Behind a drone's cargo hold sits all its high-current gear. Design the deck that carries it. Origin: centre line, midway between the bulkheads; x aft, y right.

- Bulkheads: faces at x = ±102.
- Beams below: two, 6 mm wide, at y = ±60. The shell leaves room to y = ±160.
- Bus carrier on top: M3 screws at x = ±87, y = ±30. Cables rise to it from between the beams, over 150 × 80 mm.
- Circuit board on top, centred at (0, 108): M3 at x = −70, 0, 70 and y = 75, 141. It needs air from below.
- Contactor, 54 × 50 mm with 21 mm corners, hung below at (−52.5, −120) but standing up through the deck; M5 at ±34 mm in x.
- Current sensor below at (76, −120), with two 8 mm cables through its 10.4 × 20.4 mm window.

About 1.5 kg in all, at up to 3.8 g. 60 a year.

1.5 kg at 3.8 g is 56 N, spread over a plate that is glued to the two beams. 4 mm birch plywood carries that, and it insulates, which is welcome under bare copper bars.

The deck fills the bay at 203.8 mm, 0.1 mm short of each bulkhead, and is 312 mm wide with 12 mm corners. It overhangs each beam by 93 mm. Half the load at each edge would bend it there with 28 N × 93 mm = 2.6 N m, only about 5 MPa. The same moment runs on between the beams, where the middle window and two screw holes leave 41 mm of width: 24 MPa. Birch plywood this thin breaks at some 60 MPa along its face grain but near 10 MPa across it, so the face grain must run in y, from beam to beam.

The rest is openings, which a laser cuts in one pass with every screw hole in register. The middle window is 156 × 84 mm, for the cables; it ends inside the beams, so they keep their full bonding width. Under the board, 124 × 46 mm lets air through between its screws. The contactor's opening has 0.5 mm all round, and the sensor's is a little larger than its window, so the cables do not rub on the deck.

Screw holes are 3.4 mm for M3 and 5.5 mm for M5.

CAD program (CadQuery, mm):

```python
"""Power deck.

x runs aft from the aircraft's nose: the brief's origin lies at x = BUS_X = 1565. z = 0 is the middle of the plywood.
"""

import cadquery as cq

BOND = 0.12
PLY_PANEL = 4
PLY_FRAME = 6
CLEAR = {3: 3.4, 4: 4.5, 5: 5.5, 6: 6.6, 8: 8.4}  # ISO 273 clearance holes
CONE_X = 2417  # only places the last bulkhead, far behind this deck
FRAME_X = (250, 490, 700, 1460, 1670, 2062, CONE_X - 1)
BUS_X = (FRAME_X[3] + FRAME_X[4]) / 2
MAIN_Y = -120
BUS_MAIN = -66
CONTACTOR = (54, 50, 52)
STUD_PITCH = 27
CONTACTOR_FEET = 68
CONTACTOR_AT = (BUS_X + BUS_MAIN + STUD_PITCH / 2, MAIN_Y)
SENSOR_AT = (BUS_X + 76, MAIN_Y)
SENSOR_WINDOW = (10.4, 20.4)
DECK_HALF, DECK_WINDOW = 156, (156, 84, 8)
CARRIER_SCREWS = [(x, y) for x in (-87, 87) for y in (-30, 30)]
BOARD_AT = (BUS_X, 108)
BOARD_HOLES = [(x, y) for x in (-70, 0, 70) for y in (-33, 33)]


def plate(origin, width, height, radius):
    """A panel with rounded corners, centred on origin."""
    flat = cq.Workplane("XY").box(width, height, PLY_PANEL).edges("|Z").fillet(radius)
    return flat.translate((origin[0], origin[1], 0))


def bay(k):
    """From one bulkhead to the next."""
    return FRAME_X[k] + PLY_FRAME / 2 + BOND, FRAME_X[k + 1] - PLY_FRAME / 2 - BOND


def shifted(origin, pattern):
    return [(origin[0] + x, origin[1] + y) for x, y in pattern]


CONTACTOR_HOLES = [(end * CONTACTOR_FEET / 2, 0) for end in (-1, 1)]
POWER_SCREWS, HANGERS = shifted((BUS_X, 0), CARRIER_SCREWS), shifted(CONTACTOR_AT, CONTACTOR_HOLES)

x0, x1 = bay(3)

result = (
    plate(((x0 + x1) / 2, 0), x1 - x0, 2 * DECK_HALF, 12)
    .cut(plate((BUS_X, 0), *DECK_WINDOW))
    .cut(plate(BOARD_AT, 124, 46, 10))  # air for the board
    .cut(plate(CONTACTOR_AT, CONTACTOR[0] + 1, CONTACTOR[1] + 1, CONTACTOR[1] / 2 - 3.5))
    .cut(plate(SENSOR_AT, SENSOR_WINDOW[0] + 4, SENSOR_WINDOW[1] + 2, 3))
    .faces(">Z")
    .workplane(origin=(0, 0, 0))
    .pushPoints(HANGERS)
    .hole(CLEAR[5])
    .faces(">Z")
    .workplane(origin=(0, 0, 0))
    .pushPoints(POWER_SCREWS + shifted(BOARD_AT, BOARD_HOLES))
    .hole(CLEAR[3])
)
```
